If a limit switch fails, something solid must halt the brush drive before the brushes leave their winding. That is this part; one per machine, 60 a year.

A gear wheel on a vertical shaft turns through 330°. An 8 mm steel pin hangs from it, 58 mm from the shaft axis, and ends 3 mm above the top plate. The plate has an M5 thread, also 58 mm from the axis, midway in the 30° that the pin doesn't use. So at either end of normal travel the pin's centre is 15° from the thread's.

Contact should come about 1° beyond normal travel, in both directions. The winding ends 2° beyond it. The motor then stalls and pushes with 12 N m/0.058 m = 207 N, and may do so for a long time.

The wheel's underside is 21 mm above the plate. Towards the shaft, a bearing flange comes within 12 mm of the thread's centre.

The pin arrives from both sides, so a round stop on the middle line serves both ends of travel and can't be fitted the wrong way round. It is a plain turned bush of free-cutting steel.

Its diameter sets the angle at which the motor is halted. At 20 mm the centres are 10 + 4 = 14 mm apart at contact. On a 58 mm radius that is 2 × asin(14/116) = 13.9°, so the pin stops 1.1° beyond normal travel. An 18 mm stop would let it run 2.1° beyond, past the end of the winding. The bearing flange stays 2 mm clear.

The stop is 11 mm high and the pin ends at 3 mm. Each has a 0.5 mm chamfer there, so they meet over 7 mm. A 5 mm screw head on top still leaves 5 mm below the wheel.

The 5.5 mm bore clears an M5 screw. The 207 N acts about 7 mm up and tries to tip the stop about its edge, 10 mm from the screw. About 145 N of clamping force resists that. Sliding needs more: only friction keeps the stop in place, and at a coefficient of 0.15 that takes 207/0.15 = 1,380 N. An M5 screw tightened to 5 N m gives about 5,000 N.

The model, in FreeCAD:

```python
"""End stop."""

import FreeCAD as App
import Part
from FreeCAD import Vector

CLEAR = {3: 3.4, 4: 4.5, 5: 5.5, 6: 6.6, 8: 9, 10: 11, 12: 13}
EDGE = 0.5  # the chamfer on turned edges
STOP_D = 20
STOP_H = 11


def turned(points):
    """Revolves a half section [(r, z), ...] about z."""
    outline = Part.makePolygon([Vector(r, 0, z) for r, z in points + points[:1]])
    return Part.Face(outline).revolve(Vector(0, 0, 0), Vector(0, 0, 1), 360)


bore, r = CLEAR[5] / 2, STOP_D / 2

result = turned([(bore, 0), (r, 0), (r, STOP_H - EDGE), (r - EDGE, STOP_H), (bore, STOP_H)])
Part.show(result)
```
